- 3,000 a year, two per robot: together they cover the open outer face of an arm's hub and shield the cables inside from knocks.
- Datum: hub axis, x across the arm, z toward its far end, in mm.
- Hub face Ø300 round a Ø248 pocket, in which a ring of bolts stands on Ø170.
- M6 threads on Ø274, at (±112, 79), (±129, -47) and (±35, -132).
- Above z = 117 the arm steps outward, starting with a 10 mm radius.
- A sleeved 22 mm cable bundle passes through on the axis. The covers must come off while it stays connected.
- A fixed tube, about Ø111 outside and 99 inside, ends 5 mm off the hub face. The hub turns past it from -90 to 135 degrees.
- No load but a hand's push; mist and dust.

A closed disc could not be removed past connected cables, so the cover is split on the hub's centre line. Turning one half over makes the other, so a single laser-cut part in S235 serves both sides.

The sheet is 3 mm thick, which leaves 2 mm to the end of the fixed tube. The outer radius is 148 mm, just inside the hub's edge. The top is cut straight at z = 116, 1 mm short of the step's radius.

The central hole is Ø108, wider than the tube's 99 mm bore, so the cables meet no sheet edge as the hub turns. Each half stops 0.3 mm short of the centre line so that the pair can't bind. Three 6.6 mm holes take its M6 screws. Slots 38 mm wide lie over the ring of bolts behind the cover; one of them runs out at the split.

The part in CadQuery (millimetres):

```python
"""J2 hub cover."""

import math
import cadquery as cq

CLEARANCE = {3: 3.4, 4: 4.5, 5: 5.5, 6: 6.6, 8: 9, 10: 11, 12: 13.5, 16: 17.5, 20: 22}  # ISO 273
R2_OUT_PCD = 170
GUARD_TUBE = 114
STEP_FILLET = 10
J2_HUB = 300
HUB_STEP = 126
HUB_COVER = 3
J2_COVER_SCREWS = (274, (-35, 20, 75, 105, 160, 215))


def polar(radius, angle):
    return radius * math.cos(math.radians(angle)), radius * math.sin(math.radians(angle))


def arc_slot(radius, start, sweep, width):
    """A round-ended slot along an arc about the hub's axis, as deep as the cover."""
    inner, outer = radius - width / 2, radius + width / 2
    middle, end = start + sweep / 2, start + sweep
    return (
        cq.Workplane("XZ")
        .moveTo(*polar(inner, start))
        .threePointArc(polar(inner, middle), polar(inner, end))
        .tangentArcPoint(polar(outer, end), relative=False)
        .threePointArc(polar(outer, middle), polar(outer, start))
        .tangentArcPoint(polar(inner, start), relative=False)
        .close()
        .extrude(HUB_COVER, both=True)
    )


def make_j2_hub_cover():
    """One of two like halves, which come off to the sides while the harness stays."""
    half = cq.Workplane("XY").box(J2_HUB, HUB_COVER, J2_HUB, centered=(False, True, False))
    half = half.translate((0.3, 0, HUB_STEP - STEP_FILLET - J2_HUB))
    cover = (
        cq.Workplane("XZ")
        .circle(J2_HUB / 2 - 2)
        .circle(GUARD_TUBE / 2 - 3)
        .extrude(HUB_COVER / 2, both=True)
        .intersect(half)
    )
    for start in (-25, 240):  # windows over the bolt ring
        cover = cover.cut(arc_slot(R2_OUT_PCD / 2 + 5, start, 60, 38))
    screws = (
        cq.Workplane("XZ")
        .pushPoints([polar(J2_COVER_SCREWS[0] / 2, -angle) for angle in J2_COVER_SCREWS[1]])
        .circle(CLEARANCE[6] / 2)
        .extrude(HUB_COVER, both=True)
    )
    return cover.cut(screws)


result = make_j2_hub_cover()
```
